- Cross-member in a robot's torso. It carries both arms' drives and the neck's drive. 100 a year, indoors.
- Datum: the shoulder axis, which runs sideways, and the robot's middle plane.
- Seat: a flat plate 49 mm below the axis, with four M5 points 22 mm ahead and 28 mm behind it, 56 mm either side. It is open under the neck drive, for screw heads and cables: 48 mm either side, from 18 mm ahead of the axis to its rear edge.
- Arm bearing housings: flange faces 179 mm either side, body 50 mm, four M5 on a 64 mm circle.
- Arm servos: lower ends 45 mm below the axis, M3 holes 11 mm ahead and behind, 83 and 113 mm out. A plug enters from below, 98 mm out.
- Neck drive, standing on the same level, axis 13 mm behind: four M4 on a 40 mm square; four M3, 15.5 and 22.5 mm ahead of it, 10 mm either side; a 27 mm horn.
- Neck and arm cables pass down near the neck drive.
- Load at one shoulder, 272 mm out: 122 N down and 5.5 N m. The servos must line up with their shafts.

One bent sheet holds all three drives in relation to each other, without welding. Seat and servo ends leave 4 mm between them, so that is the sheet. I use 5052-H32, which bends well.

The floor has 84 mm of flat width. Its ends rise as cheeks to the housings, and two lips, 24 mm high, run along the edges. At the seat bolts the moment is 122 x 0.216 + 5.5 = 32 N m. The lipped section sees about 27 MPa; a flat floor would see 142 and bend visibly.

The cheek is the weak spot: 122 x 0.093 + 5.5 = 17 N m. At the lower bolt row the holes leave 48 mm of width, which gives about 130 MPa against a yield of 193.

The holes for arm housings and servos are 1 mm oversize. Each drive is lined up with its shaft before its screws are tightened, which takes up the scatter of the bends. The small holes are drilled in a jig after bending. An 18 mm hole takes the cables' grommet.

The part in FreeCAD (millimetres):

```python
"""Shoulder beam. A tray that spans the torso: its ends rise to the shoulders' bearing housings, and two lips stiffen it.

The origin lies on the floor under the robot, in its middle plane. The shoulder axis runs along y at x = 68, z = 1205; ahead is -x, and z is up."""

import math
import FreeCAD as App
import Part
from FreeCAD import Vector

NECK_X = 81
SHOULDER = (68, 272, 1205)
POST_Z = (232, 1146)
PLATE_T = 5
BEAM_BOLTS = [(x, y) for x in (46, 96) for y in (-56, 56)]
LARGE, MEDIUM = (62, 34, 47, 17, 4), (47, 29, 34, 14.5, 3)
HORN_D = 27
END_HOLES = {LARGE: (11, 15), MEDIUM: (7, 10)}
REAR_HOLES = {MEDIUM: [(x, y) for x in (-15.5, -22.5) for y in (-10, 10)]}
BEAM_T = 4
BEAM_W = 84
BEAM_LIP = 24
BEAM_CABLES = (78, -35)
BEAM_GROMMET = (18, BEAM_T)
DRIVE_PLAY = 1  # on the diameter: a pitch drive is lined up in its holes before its screws are tightened
BORE_D = 14
PITCH_HORN = 125.5
PITCH_FLANGE = (179, 187)
PITCH_BODY_D = 50
HOUSING_BOLTS = 64
TWIST_PILLARS = 40
CLEARANCE = {2: 2.4, 2.5: 2.9, 3: 3.4, 4: 4.5, 5: 5.5, 6: 6.6, 8: 9}
SIDES = (-1, 1)


def sin(degrees):
    return math.sin(math.radians(degrees))


def cos(degrees):
    return math.cos(math.radians(degrees))


def at_height(points, z):
    return [Vector(x, y, z) for x, y in points]


def circle_of(diameter, count=4, start=45):
    return [(diameter / 2 * cos(start + k * 360 / count), diameter / 2 * sin(start + k * 360 / count)) for k in range(count)]


def grid_of(across, along):
    return [(x * across / 2, y * along / 2) for x in SIDES for y in SIDES]


def drill(places, diameter, depth, way=Vector(0, 0, -1)):
    """Cylinders for the holes that go from each place along way."""
    return [Part.makeCylinder(diameter / 2, depth, place, way) for place in places]


def channel(width, height, thickness, floor=0):
    """The edge of a U that opens upward, in the XZ plane: outside width, top, sheet and the level of its underside. Bends are one thickness inside."""
    flat = width / 2 - 2 * thickness
    bend_z = floor + 2 * thickness
    edges = []
    # along the outside from -x to +x, then back along the inside
    for depth, side in ((0, -1), (thickness, 1)):
        radius = 2 * thickness - depth
        wall = width / 2 - depth
        middle_x, middle_z = flat + radius * cos(45), bend_z - radius * sin(45)
        first_top = Vector(side * wall, 0, height)
        first_bend = Vector(side * wall, 0, bend_z)
        first_flat = Vector(side * flat, 0, floor + depth)
        last_flat = Vector(-side * flat, 0, floor + depth)
        last_bend = Vector(-side * wall, 0, bend_z)
        last_top = Vector(-side * wall, 0, height)
        across_sheet = Vector(-side * (width / 2 - thickness + depth), 0, height)
        edges += [
            Part.makeLine(first_top, first_bend),
            Part.Arc(first_bend, Vector(side * middle_x, 0, middle_z), first_flat).toShape(),
            Part.makeLine(first_flat, last_flat),
            Part.Arc(last_flat, Vector(-side * middle_x, 0, middle_z), last_bend).toShape(),
            Part.makeLine(last_bend, last_top),
            Part.makeLine(last_top, across_sheet),
        ]
    return Part.Face(Part.Wire(edges))


BEAM_Z = POST_Z[1] + 2 * PLATE_T
x, top = SHOULDER[0], SHOULDER[2] + BEAM_W / 2
floor_top = BEAM_Z + BEAM_T

beam = channel(2 * PITCH_FLANGE[0], top, BEAM_T, BEAM_Z)
beam = beam.rotated(Vector(0, 0, 0), Vector(0, 0, 1), 90).translated(Vector(x - BEAM_W / 2, 0, 0))
beam = beam.extrude(Vector(BEAM_W, 0, 0))
corners = [e for e in beam.Edges if abs(e.CenterOfMass.z - top) < 1e-4 and abs(e.Length - BEAM_T) < 1e-4]
beam = beam.makeFillet(BEAM_W / 2 - 2, corners)

half_length = PITCH_FLANGE[0] - 4 * BEAM_T
lips = channel(BEAM_W + 4 * BEAM_T, BEAM_Z + BEAM_LIP, BEAM_T, BEAM_Z)
lips = lips.translated(Vector(x, -half_length, 0)).extrude(Vector(0, 2 * half_length, 0))
beam = beam.fuse(lips).removeSplitter()

holes = drill(at_height(BEAM_BOLTS, floor_top), CLEARANCE[5], BEAM_T)

# The holes for the neck's twist drive
neck = Vector(NECK_X, 0, floor_top)
holes += drill([neck], HORN_D + 1, BEAM_T)
holes += drill([neck + at for at in at_height(grid_of(TWIST_PILLARS, TWIST_PILLARS), 0)], CLEARANCE[4], BEAM_T)
holes += drill([neck + at for at in at_height(REAR_HOLES[MEDIUM], 0)], CLEARANCE[3], BEAM_T)

across, along = END_HOLES[LARGE]
for side in SIDES:
    cheek = Vector(x, side * PITCH_FLANGE[0], SHOULDER[2])
    inward = Vector(0, -side, 0)
    holes += drill([cheek], PITCH_BODY_D + DRIVE_PLAY, BEAM_T, inward)
    holes += drill([cheek + Vector(a, 0, b) for a, b in circle_of(HOUSING_BOLTS)], 5 + DRIVE_PLAY, BEAM_T, inward)
    pitch_servo = Vector(x, side * (PITCH_HORN - LARGE[4] - LARGE[2] / 2), floor_top)
    holes += drill([pitch_servo + at for at in at_height(grid_of(2 * across, 2 * along), 0)], 3 + DRIVE_PLAY, BEAM_T)
    holes += drill([pitch_servo], BORE_D, BEAM_T)  # the bus is plugged in from below
holes += drill([Vector(*BEAM_CABLES, floor_top)], *BEAM_GROMMET)

result = beam.cut(holes).removeSplitter()
Part.show(result)
```
